- Bends the tip of a robot's finger as the finger closes. It runs crosswise inside the finger, from a fixed pin at the knuckle to a pin in the fingertip.
- Datum: knuckle hinge, finger straight, pointing down; the palm's side is −x.
- Fixed pin at x 4, z −4. Fingertip pin at x −4, z −48. Both are 2 mm in diameter, and the link turns on both.
- Hinge pins, also 2 mm, stand at (0, 0) and (0, −44). The link must clear them with the finger straight and with it bent by 90°.
- The slot in the fingertip is 2.2 mm wide.
- Load: gripping pulls on the link, up to about 150 N.
- Indoors, no lubrication planned.
- 1200 a year, eight a robot.

The pins fix the centres √(8² + 44²) = 44.7 mm apart, and the hinge pins fix the width. With the finger straight, the link's middle line passes 3.22 mm from the tip's hinge. A link 4 mm wide leaves 3.22 − 2 − 1 = 0.22 mm there, and the same at the knuckle when the finger is bent. A wider one would soon touch.

Strength is then no problem. Beside a hole, 1.5 mm sheet has (4 − 2.03) × 1.5 = 3 mm² left, and 150 N makes 51 MPa; mild steel S235 yields at 235. Gripping only pulls. Opening the finger against an obstacle pushes about as hard at most, but the thin strip, with 4 × 1.5³ / 12 = 1.125 mm⁴, buckles only near π² × 210,000 × 1.125 / 44.7² = 1170 N.

The sheet leaves 0.35 mm on each side in the fingertip's slot. The holes are 2.03 mm, so that the link turns freely with little play. They run without lubrication, and 150 N presses the link onto a pin with 150 / (2 × 1.5) = 50 MPa. Stainless 304 tends to gall when it runs dry on steel: its holes would wear and could seize. So the link is mild steel, nitrocarburised and then oxidised. This hard skin is grown into the steel, resists galling on the hardened pins, and keeps off rust indoors. The full pull comes only when the finger has closed on something and hardly turns. The links are laser-cut, tumbled to take off the burr, and their holes reamed to 2.04 mm before the treatment, which closes them by about 0.01 mm.

CAD program (build123d, mm):

```python
"""Finger link."""

import math
from build123d import *

def sin(a):
    return math.sin(math.radians(a))


def cos(a):
    return math.cos(math.radians(a))


def polar(r, a):
    return r * cos(a), r * sin(a)


PHALANX = 44
PIN_RUNS = 2.03  # finished size, after nitrocarburising
ANCHOR_PIN = (4, -4)
TIP_PIN = (-4, -4)
CUT = Mode.SUBTRACT


def belt(*wheels):
    """A sketch drawn anticlockwise round circles (u, v, radius); a negative radius is a hollow, and none a corner."""
    wheels = [(*w, 0)[:3] for w in wheels]
    normals = [math.degrees(math.atan2(b[1] - a[1], b[0] - a[0]) - math.acos(round((a[2] - b[2]) / math.dist(a[:2], b[:2]), 12)))
               for a, b in zip(wheels, wheels[1:] + wheels[:1])]
    turns = []
    for k, (u, v, r) in enumerate(wheels):
        sweep = (normals[k] - normals[k - 1]) % 360 - (360 if r < 0 else 0)
        turns.append([Vector(u, v) + Vector(*polar(r, normals[k - 1] + sweep * t)) for t in ((0, 0.5, 1) if r else (0,))])
    return joined(turns)


def joined(turns):
    with BuildSketch(mode=Mode.PRIVATE) as sketch:
        with BuildLine():
            for turn, following in zip(turns, turns[1:] + turns[:1]):
                if len(turn) == 3:
                    ThreePointArc(*turn)
                if (turn[-1] - following[0]).length > 1e-4:
                    Line(turn[-1], following[0])
        make_face()
    return sketch.sketch


def discs(d, *spots):
    with BuildSketch(mode=Mode.PRIVATE) as sketch:
        with Locations(*(spots or [(0, 0)])):
            Circle(d / 2)
    return sketch.sketch


def on(axis, at, sketch):
    """The sketch square to an axis: its u and v are y and z on x, x and z on y, x and y on z."""
    return {"x": Plane.YZ.offset(at), "y": Plane.XZ.offset(-at), "z": Plane.XY.offset(at)}[axis] * sketch


def prism(axis, start, end, sketch, mode=Mode.ADD):
    """Extrudes the sketch along an axis from one coordinate to another."""
    return extrude(on(axis, min(start, end), sketch), abs(end - start), dir=[float(axis == a) for a in "xyz"], mode=mode)


def holes(axis, start, end, d, *spots):
    prism(axis, start, end, discs(d, *spots), CUT)


ends = [ANCHOR_PIN, (TIP_PIN[0], TIP_PIN[1] - PHALANX)]
with BuildPart() as link:
    prism("y", -0.75, 0.75, belt(*((*end, 2) for end in ends)))
    holes("y", -1, 1, PIN_RUNS, *ends)

result = link.part
```
